We need a cover for the terminal chamber of an outdoor flowmeter head. A fitter takes it off by gloved hand to connect cables, then closes it again to IP65.

Measure from the housing's flat shoulder, 101 mm across, outward along the axis:
- An M95 x 1.5 male spigot ends at 14 mm. Its thread starts at 3 mm.
- Between 0 and 3 mm lies a groove with a 92.2 mm floor. It carries a silicone O-ring of 2 mm cord, to be squeezed by 15 to 28%. The fitter must not be able to overdo this.
- The terminal board's outer face lies 2.4 mm inside the shoulder. Allow at least 25 mm over it for terminals and bent wires.

The cover may reach 52 mm out and be 130 mm across. Keep it light, as the head stands on a 15 mm tube. It sees -20 to 60 °C, rain and dust, but no gas pressure. We build 3,000 a year.

The cover must seal the same way each time, whoever closes it. Its rim therefore lands on the housing's shoulder. The thread runs to 15.5 mm, past the spigot's end at 14 mm, so nothing else stops the cover first.

The 95.5 mm seal bore leaves (95.5 - 92.2) / 2 = 1.65 mm for the 2 mm cord, a squeeze of 17.5%. Its mouth opens to 96.3 mm, just over the 96.2 mm of the ring in its groove, and leads the cord in.

I chose pressure die casting in A380. Turned from 101 mm bar, over three quarters of the metal would be chips, and stainless steel would weigh about three times as much. The outside and the cup have draft. Thread and seal bore are cut afterwards, as they must be parallel.

Twelve notches, 12.5 mm wide, give gloved fingers a grip. They start at 22 mm, beyond the thread; over it they would leave a wall of only 0.3 mm.

The cup is 28.5 mm deep, which gives 30.9 mm over the board. Its end wall is 3.5 mm thick.

CAD program (CadQuery, mm):

```python
"""Rear cover."""

from math import radians, tan
import cadquery as cq

FINE_P = 1.5
COVER_M = 95
DRAFT = 1.5
SLOPE = tan(radians(DRAFT))
DRUM_D = 101
SEAL_BORE = 95.5
SEAL_L = 5
REAR_L = 32
BARREL_D = 97
LUG_Z, NOTCH_Z, NOTCH_W, NOTCH_R, NOTCHES = 29, 22, 12.5, 47.8, 12
COVER_THREAD_Z, COVER_BORE_Z, ROOM_Z, ROOM_D, FLOOR = 15.5, 18, 21, 89, 3.5


def section(*points):
    """Half section through (diameter, z) points, to revolve about z."""
    return cq.Workplane("XZ").polyline([(d / 2, z) for d, z in points]).close()


def make_cover(length, end_d, room):
    """A screw cover with a castellated collar; room carries its inside on from the thread."""
    barrel = (
        section((0, NOTCH_Z), (BARREL_D, NOTCH_Z), (end_d, length), (0, length))
        .revolve(360, (0, 0, 0), (0, 1, 0))
        .faces(">Z").edges().fillet(2)
    )
    drum = section(
        (0, 0), (DRUM_D, 0), (DRUM_D - 2 * LUG_Z * SLOPE, LUG_Z), (0, LUG_Z)
    ).revolve(360, (0, 0, 0), (0, 1, 0))

    depth = length - NOTCH_Z
    growth = 2 * depth * tan(radians(1))
    notch = (
        cq.Workplane("XY", origin=(2.5, 0, NOTCH_Z))
        .rect(5, NOTCH_W)
        .workplane(offset=depth)
        .rect(5 + growth, NOTCH_W + growth)
        .loft(ruled=True)
        .val()
    )
    notches = (
        cq.Workplane("XY")
        .polarArray(NOTCH_R, 0, 360, NOTCHES)
        .eachpoint(lambda loc: notch.moved(loc))
    )

    core = COVER_M - FINE_P
    inside = section(
        (0, 0), (SEAL_BORE + 0.8, 0), (SEAL_BORE, 0.7), (SEAL_BORE, SEAL_L), (COVER_M, SEAL_L + 0.25),
        (COVER_M, COVER_THREAD_Z), (core, COVER_THREAD_Z), (core, COVER_BORE_Z),
        (core - 2.5, COVER_BORE_Z), (ROOM_D, ROOM_Z), *room
    ).revolve(360, (0, 0, 0), (0, 1, 0))

    return barrel.union(drum).cut(notches).cut(inside)


floor = REAR_L - FLOOR

result = make_cover(REAR_L, BARREL_D - 1, [(ROOM_D - 0.6, floor - 2), (ROOM_D - 5, floor), (0, floor)])
```
